We need the front half of a toy rabbit's head, with face and ear fronts; 200,000 a year. Datum: the neck's centre, on the upright seam plane where the rear half meets yours.

- The trunk's neck collar, 31 long, 28 wide, 4.5 high with 6 mm corners, stands on the datum. On each side a hook, 14 long and centred on the seam, reaches out 2.6, its underside 2.25 up. It must hold the head down.
- Tapping screws, 2.2 mm, come from behind: two at ±18.5, 12.5 up, from a well ending 16 ahead; two at ±21, 98.5 up, from wells ending 1 behind. The wells' rims reach farther forward, round your bosses: 1.5 at the lower two, 1 at the upper two. They are 5 mm across inside.
- The muzzle's flat rim seats 34 ahead: 37 wide from 14.5 to 39 up, with a chin 24 wide down to 9. Its 2.2 mm screw passes 29.5 up. A 0.6 mm gate scar sits behind the rim, 16.6 right and 26 up.

A child may pull an ear with 90 N. The eyes must show in one colour.

The shell is injection moulded in ABS, 1.4 mm thick, and opens straight back to the seam, so one core forms its inside.

The neck floor is 2 mm thick and slips under the collar's hooks, which overlap it by about 2 mm. Its notch fits the collar's round corners and widens toward the seam by 3°, because steel shuts on steel there.

Four 4.8 mm bosses take the screws. The upper two stand in the ears, where a child pulls.

The muzzle's pocket follows its rim with 0.15 mm of room and has a 1.6 mm floor with a 2.5 mm screw hole. A dimple 5 mm across and 0.6 deep clears the gate scar, so the rim seats flat.

Eye whites stand 1.1 mm proud of the skull and pupils 1.4 mm, so they show without colour. Over a core that followed the plain skull, the wall would be 2.5 mm at the whites and 2.8 mm at the pupils, up to twice the shell's 1.4 mm, and could sink there. So the core rises 1.1 mm behind the whites above the irises, and 1.3 mm behind the pupils where they clear the cheeks, keeping 1.4 mm inside their outlines on the ovals' axes and at least 1.2 mm between these: the wall is 1.4 mm and 1.5 mm there. Beside the irises the whites are too narrow for that, about 3.5 mm on the inner side and 1.2 mm on the outer at the pupils' mid-height: there the wall stays 2.5 mm and may still sink. The cheeks run into the skull with a 6 mm radius.

The model, in FreeCAD:

```python
"""Head front. Front shell of the head, with cheeks, eyes in relief and the fronts of both ears.
The brief's datum, the neck's centre on the seam, lies at (-43, 0, 94); x points back, y to the right and z up."""

import math
import FreeCAD as App
import Part
from FreeCAD import Vector

SIDES = (-1, 1)  # left, right
WALL = 1.6
THIN = 1.4
SKIN_DRAFT, DRAFT, SHUT_DRAFT = 1.5, 0.6, 3  # degrees: outside; on ribs and bosses; in notches and windows, where steel shuts on steel
SCAR = 0.6  # room for the scar of a gate
PILOT = 1.7
PASS = 2.5
BOSS = 4.8
NECK_X = -43
NECK_Z = 94
COLLAR = (31, 28)
COLLAR_R = 6
NECK_WALL = 2
SKULL = (  # z, half width on the seam, face (depth, n), back (depth, n)
    (90, 22.8, 23, 2, 22.5, 2), (96, 22.4, 22.6, 2, 22.2, 2), (103, 23.5, 24, 2, 23, 2), (110, 27, 29, 2, 27, 2), (119, 31.5, 36, 2, 32, 2),
    (131, 34.3, 40.5, 1.9, 34.5, 2), (145, 33, 37.7, 1.9, 32.5, 2), (157, 27.5, 30.5, 2, 26.5, 2), (167, 16.5, 18, 2, 15.5, 2), (171, 0, 0, 2, 0, 2))
CHEEKS = ((96.5, 0, 0, 2, 0, 2), (98, 19, 23, 2, 8, 2), (103, 31.5, 35, 2.2, 12.5, 2), (111, 38, 40.5, 2.4, 16, 2.1), (120, 39.7, 40.5, 2.4, 17, 2.1),
          (128, 36.7, 35.5, 2.2, 15, 2.1), (133, 27, 25, 2, 11, 2), (135, 0, 0, 2, 0, 2))
CHEEK_BLEND = 6
EAR = (  # root over the fold to the tip: z and y of the inner edge, z and y of the outer edge, front (depth, n), back (depth, n)
    (158, 5, 156, 22, 5.5, 3.6, 7, 2.5), (172, 5.3, 166, 25, 6, 3.6, 7.5, 2.5), (187, 6, 172, 27, 8.5, 3.1, 9, 2.3), (198, 9.5, 174.3, 28.3, 10, 2.8, 10, 2.2),
    (202.5, 19.5, 175.4, 29.8, 10.5, 2.6, 9.5, 2.2), (199, 30.5, 175.8, 32, 10, 2.6, 8, 2.2), (190.5, 37.5, 175.5, 36, 9.3, 2.6, 6, 2.2),
    (183.5, 42, 175.2, 41, 7, 2.4, 4.2, 2.2), (177.5, 46.3, 177.5, 46.3, 0, 2, 0, 2))
EAR_HOLLOW, EAR_FLOOR = ((160, 8), (160, 20.5), (176.5, 26.5), (181.5, 20), (191.5, 14), (189, 8.8)), 3  # z and y of its corners; floor, from the seam
EYE_WHITE, IRIS, PUPIL = (139, 20, 19.5, 8.7), (135, 21, 15, 6.2), (135, 21.2, 12.7, 4.6)  # z, y, half height, half width
EYE_TILT, EYE_RISE, PUPIL_RISE = 2, 1.1, 1.4
HEAD_SCREWS = [Vector(x, side * y, z) for x, y, z in ((-59, 18.5, 106.5), (-42, 21, 192.5)) for side in SIDES]  # where well and boss meet
MUZZLE_X = -77
MUZZLE = ((108.5, 0, 0, 2), (110.5, 12, 9, 2.2), (116, 18, 14.5, 2.3), (123, 18.5, 15, 2.2), (129.5, 12, 11, 2.1), (133, 0, 0, 2))  # z, half width, depth, n
CHIN = (109.5, 0, 6.5, 12, 9.5, 2.2)
MUZZLE_GATE = (16.6, 120, 5)
NOSE_Z = 123.5
# local x points up, y to the right and z forward
FORE = App.Placement(Vector(NECK_X, 0, 0), App.Rotation(Vector(0, 1, 0), -90)).toMatrix()
SNOUT = App.Placement(Vector(MUZZLE_X, 0, 0), App.Rotation(Vector(0, 1, 0), -90)).toMatrix()
X, Y, Z = Vector(1, 0, 0), Vector(0, 1, 0), Vector(0, 0, 1)


def spline(points, start, end):
    """A cubic spline through points at parameters 0, 1, 2 and so on, with the given derivatives at its ends."""
    last = len(points) - 1
    slopes = [start] + [Vector(0, 0, 0)] * (last - 1) + [end]
    for _ in range(30):  # each sweep brings the slopes closer to an even curvature
        for i in range(1, last):
            slopes[i] = ((points[i + 1] - points[i - 1]) * 3 - slopes[i - 1] - slopes[i + 1]) * 0.25
    poles = [points[0], points[0] + start * (1 / 3)]
    poles += [points[i] * 2 + slopes[i] * (2 / 3) - points[i + 1] + slopes[i + 1] * (1 / 3) for i in range(1, last)]
    poles += [points[last] - end * (1 / 3), points[last]]
    curve = Part.BSplineCurve()
    curve.buildFromPolesMultsKnots(poles, [4] + [1] * (last - 1) + [4], [float(k) for k in range(last + 1)], False, 3)
    return curve.toShape()


def arch(a, b, crown, n, lean_a, lean_b):
    """One section: from rim point a over the crown to rim point b. n: 2 is an ellipse, 3 is full. Both feet lean inward by the draft."""
    middle, across = (a + b) * 0.5, (b - a) * 0.5
    up = crown - middle + (lean_a + lean_b) * ((crown.z - a.z) / 2)
    narrow = min((lean_a - lean_b).dot(across) * (crown.z - a.z) / 2 / across.Length ** 2, 0.5)
    turns = [(math.copysign(abs(math.cos(t)) ** (2 / n), math.cos(t)), math.sin(t) ** (2 / n)) for t in (k * math.pi / 120 for k in range(1, 120))]
    fine = [(-1, 0), *((-c * (1 - narrow * s), s) for c, s in turns), (1, 0)]
    run = [0.0]
    for p, q in zip(fine, fine[1:]):
        run.append(run[-1] + math.dist(p, q))
    points = [a]
    for k in range(1, 12):
        s = run[-1] * k / 12
        i = sum(r <= s for r in run) - 1
        c, h = (p + (q - p) * (s - run[i]) / (run[i + 1] - run[i]) for p, q in zip(fine[i], fine[i + 1]))
        points.append(middle + across * c + up * h)
    points.append(b)
    start, end = ((across * narrow + up * way) * (run[-1] / 12) for way in (1, -1))
    return Part.Wire([spline(points, start, end), Part.makeLine(b, a)])


def stations(rows, wall):
    """Sections at even steps along curves through the rows, set in by wall."""
    tips = rows[0][4] == 0, rows[-1][4] == 0
    past = lambda r: (r[2], r[3], r[0], r[1], -r[4], r[5])
    table = [past(r) for r in rows[2:0:-1] if tips[0]] + list(rows) + [past(r) for r in rows[-2:-4:-1] if tips[1]]
    knots = [0.0]
    for p, q in zip(table, table[1:]):
        knots.append(knots[-1] + math.dist(p[:5], q[:5]) ** 0.75)
    guides = zip(*((Vector(r[0], r[1], 0), Vector(r[2], r[3], 0), Vector((r[0] + r[2]) / 2, (r[1] + r[3]) / 2, r[4]), Vector(k, r[5], 0))
                   for k, r in zip(knots, table)))
    curves = []
    for points in guides:
        curve = Part.BSplineCurve()
        curve.interpolate(Points=list(points), Parameters=knots)
        curves.append(curve.toShape())
    first, last = knots[2] + 1.2 if tips[0] else 0, knots[-3] - 1.2 if tips[1] else knots[-1]
    sink, slope, count = Z * (0.2 + wall / 3), math.tan(math.radians(SKIN_DRAFT)), 3 * len(rows)
    for t in (first + (last - first) * k / (count - 1) for k in range(count)):
        a, b, crown, full = (curve.valueAt(t) for curve in curves)
        in_a, in_b, down = (curve.derivative1At(t).cross(way).normalize() for curve, way in zip(curves, (-Z, Z, a - b)))
        yield a + in_a * wall - sink, b + in_b * wall - sink, crown + down * wall, full.y, in_a * slope, in_b * slope


def hull(rows, wall=0.0):
    """A smooth half body in front of the seam through rows (ax, ay, bx, by, height, n); a lies to the right on the way, and a row of no height is a round tip.
    With wall: the room inside it, which reaches a little behind the seam."""
    body = Part.makeLoft([arch(*station) for station in stations(rows, wall)], True, False, False, 8)
    return body.common(Part.makeBox(300, 200, 100, Vector(0, -100, -wall / 5))).transformed(FORE)


def rim(rows, inset, z=0.0):
    """The outline of that body on its plane, set in and lifted to z."""
    right, left = zip(*((Vector(a.x, a.y, z), Vector(b.x, b.y, z)) for a, b, *_ in stations(rows, inset)))
    curve = Part.BSplineCurve()
    curve.interpolate(Points=[*right, *left[::-1]], PeriodicFlag=True)
    return Part.Wire([curve.toShape()])


def even(rows, column=2):
    """Rows (x, half width, height, n, ...) of a body that is the same on both sides; column picks the height and n."""
    return tuple((r[0], -r[1], r[0], r[1], r[column], r[column + 1]) for r in rows)


def ear(column):
    return tuple((*r[:4], r[column], r[column + 1]) for r in EAR)


def oval(x, y, half_x, half_y, height, n):
    """Rows of a cushion on an oval."""
    return tuple((x + half_x * c, y - half_y * s, x + half_x * c, y + half_y * s, height * s, n) for c, s in ((-1, 0), (-0.8, 0.64), (0, 1), (0.8, 0.64), (1, 0)))


def pair(shape):
    """The shape and its twin on the other side of the rabbit."""
    return [shape, shape.mirror(Vector(0, 0, 0), Y)]


def post(at, way, d, length, draft=DRAFT):
    """A drafted boss or cored hole that is d across at its start, and grows along way."""
    return Part.makeCone(d / 2, d / 2 + length * math.tan(math.radians(draft)), length, at, way)


def pilot(at, way, depth):
    """A cored pilot hole for a tapping screw, with its lead-in."""
    return post(at, way, PILOT, depth, -DRAFT).fuse(post(at, way, PILOT + 0.5, 0.4, -45))


def neck_floor(lift):
    """All that lies below the plane that closes the neck; lifted, below its drafted inner face."""
    below = Part.makeBox(200, 200, 50, Vector(-100, -100, -50))
    return below.transformed(App.Placement(Vector(NECK_X, 0, NECK_Z + 0.05 + lift), App.Rotation(Y, DRAFT)).toMatrix())


def collar_notch():
    """Room for the neck collar in the floor of the head shell. It fits the collar's round corners, and widens from them toward the seam."""
    length = COLLAR[0] + 0.3
    width = COLLAR[1] + 0.3 + (length - 2 * COLLAR_R) * math.tan(math.radians(SHUT_DRAFT))
    end_x = NECK_X - length / 2
    ends = []
    for x, inset in ((NECK_X, 0), (end_x, length / 2 * math.tan(math.radians(SHUT_DRAFT)))):
        y, z = width / 2 - inset, 2.5 - inset
        corners = [Vector(x, side_y * y, NECK_Z + 1 + side_z * z) for side_y, side_z in ((-1, -1), (1, -1), (1, 1), (-1, 1))]
        ends.append(Part.makePolygon(corners + corners[:1]))
    notch = Part.makeLoft(ends, True)
    return notch.makeFillet(COLLAR_R, [e for e in notch.Edges if e.Length < 5 and abs(e.CenterOfMass.x - end_x) < 0.01])


def ear_hollow(grown):
    """The hollow in the front of one ear, under its folded tip."""
    radius = 1.5
    corners = [Vector(z, y, EAR_FLOOR - grown) for z, y in EAR_HOLLOW]
    arcs = []
    for before, corner, after in zip(corners[-1:] + corners[:-1], corners, corners[1:] + corners[:1]):
        u, v = (before - corner).normalize(), (after - corner).normalize()
        half = u.getAngle(v) / 2
        reach = radius / math.tan(half)
        arcs.append((corner + u * reach, corner + (u + v).normalize() * (radius / math.sin(half) - radius), corner + v * reach))
    edges = []
    for arc, following in zip(arcs, arcs[1:] + arcs[:1]):
        edges += [Part.Arc(*arc).toShape(), Part.makeLine(arc[2], following[0])]
    outline = Part.Wire(edges)
    if grown:
        outline = outline.makeOffset2D(grown)
    mouth = outline.makeOffset2D(10 * math.tan(math.radians(2 * SKIN_DRAFT)), 2).translated(Z * 10)
    return Part.makeLoft([outline, mouth], True).transformed(FORE)


def eye_outline(z, y, half_height, half_width, draft):
    """An oval that is drawn forward through the face."""
    ovals = []
    for depth, k in ((10, draft * 0.35), (45, -draft * 0.35)):
        ellipse = Part.Ellipse(Vector(0, 0, 0), half_height + k, half_width + k)
        halves = Part.Wire([ellipse.toShape(0, math.pi), ellipse.toShape(math.pi, 2 * math.pi)])
        ovals.append(halves.transformed(App.Placement(Vector(z, y, depth), App.Rotation(Z, EYE_TILT)).toMatrix()))
    return Part.makeLoft(ovals, True).transformed(FORE)


def eye_room(rise, z, y, half_height, half_width):
    """Where the core rises behind a raised part of one eye: a wall's thickness inside its outline on the oval's axes, a little less between them."""
    return hull(even(SKULL), THIN - rise).common(eye_outline(z, y, half_height - THIN, half_width - THIN, 1))


def muzzle_seat(rows, grown):
    """The pocket in the face that takes the muzzle."""
    return Part.makeLoft([rim(rows, -0.15 - grown, -grown), rim(rows, -0.4 - grown, 12)], True).transformed(SNOUT)


def cheek_creases(shell):
    """The lines along which the cheeks rise out of the skull."""
    return [e for e in shell.Edges if e.CenterOfMass.x < NECK_X - 1 and CHEEKS[0][0] < e.CenterOfMass.z < CHEEKS[-1][0]]


seats, dimple, dimple_d = (even(MUZZLE), oval(*CHIN)), Vector(MUZZLE_X, *MUZZLE_GATE[:2]), MUZZLE_GATE[2]
eye = hull(even(SKULL), -EYE_RISE).common(eye_outline(*EYE_WHITE, 1)).cut(eye_outline(*IRIS, -1))
pupil = hull(even(SKULL), -PUPIL_RISE).common(eye_outline(*PUPIL, 1))
# the wider oval leaves no sliver of core beside the iris, where the white is narrow
white_room = eye_room(EYE_RISE, *EYE_WHITE).cut(eye_outline(*IRIS[:2], IRIS[2] + THIN, IRIS[3] + 2 * THIN, -1))
pupil_room = eye_room(PUPIL_RISE - 0.1, *PUPIL)  # 0.1 less, so that its face doesn't coincide with the skull's skin

face = hull(even(SKULL)).fuse(hull(even(CHEEKS))).removeSplitter()
face = face.makeFillet(CHEEK_BLEND, cheek_creases(face))
face = face.multiFuse(pair(eye)).removeSplitter()
face = face.multiFuse(pair(pupil)).removeSplitter()
face = face.multiFuse(pair(hull(ear(4)).cut(ear_hollow(0)))).removeSplitter()
face = face.cut(neck_floor(0))
face = face.cut([muzzle_seat(rows, 0) for rows in seats])

room = hull(even(SKULL), THIN).fuse(hull(even(CHEEKS), THIN)).removeSplitter()
room = room.multiFuse(pair(white_room) + pair(pupil_room)).removeSplitter()
room = room.multiFuse(pair(hull(ear(4), THIN).cut(ear_hollow(THIN)))).removeSplitter()
room = room.cut(neck_floor(NECK_WALL))
room = room.cut([muzzle_seat(rows, WALL) for rows in seats] + [post(at, -X, BOSS, 25) for at in HEAD_SCREWS])
room = room.cut(post(dimple, X, dimple_d + WALL, WALL + SCAR, -SHUT_DRAFT))

face = face.cut(room)
face = face.multiFuse([post(at, -X, BOSS, at.x - NECK_X + 1) for at in HEAD_SCREWS if at.x > NECK_X]).removeSplitter()
face = face.cut([pilot(at, -X, 13 if at.x < NECK_X else 8) for at in HEAD_SCREWS]
                + [collar_notch(), Part.makeCylinder(PASS / 2, WALL, Vector(MUZZLE_X, 0, NOSE_Z), X)])
face = face.cut(post(dimple, X, dimple_d, SCAR, -SHUT_DRAFT))

result = face.removeSplitter()
Part.show(result)
```
